We need the upright wall for a welded pedestal that lifts a palletizing robot off the floor. Four equal walls form a closed square between a foot plate and a top plate, which lie 228 mm apart. Gussets are welded to the outside later.

The top plate has eight 26 mm holes for the robot's bolts. From the pedestal's centre they lie at (±180, ±262) and (±262, ±180). They must stay open from below, with room for a weld beside them.

When an axis hits its end stop, the pedestal sees up to 40 kN m of overturning and 35 kN m of twist. It stands indoors and is painted after welding. Quantity: 1,200 a year.

The wall is a plain rectangle, 450 × 228 × 10 mm, laser-cut from S235, which welds without preheating at this thickness.

The bolt holes begin 249 mm from the centre. I put the wall's outer face at 230, which leaves 19 mm for the fillet weld. Each wall butts against the face of the next, so four identical pieces of 450 close a square of 460, with no left and right hands and no mitred edges.

As a closed box the square is strong. Overturning is worst toward a corner, where it gives 40 × 10⁶ / (1.87 × 10⁶) = 21 MPa, and twist gives 35 × 10⁶ / (2 × 450² × 10) = 9 MPa. Strength alone would allow thinner plate. I keep 10 mm for stiffness under the arm and for a sound weld to the much thicker foot and top plates.

The part in FreeCAD (millimetres):

```python
"""Riser wall, drawn lying flat: x runs along it from the pedestal's centre line, y up from the foot plate, z outward from its inner face."""

import FreeCAD as App
import Part
from FreeCAD import Vector

RISER_H = 300
RISER_TOP, RISER_FOOT, RISER_HALF, RISER_WALL = (302, 25), (380, 20), 230, 10  # half width and thickness of the plates
RISER_PAD_T = 27
RISER_CLEAR = RISER_H - RISER_PAD_T - RISER_TOP[1] - RISER_FOOT[1]

wall = Part.makeBox(2 * RISER_HALF - RISER_WALL, RISER_CLEAR, RISER_WALL, Vector(-RISER_HALF, 0, 0))

result = wall
Part.show(result)
```
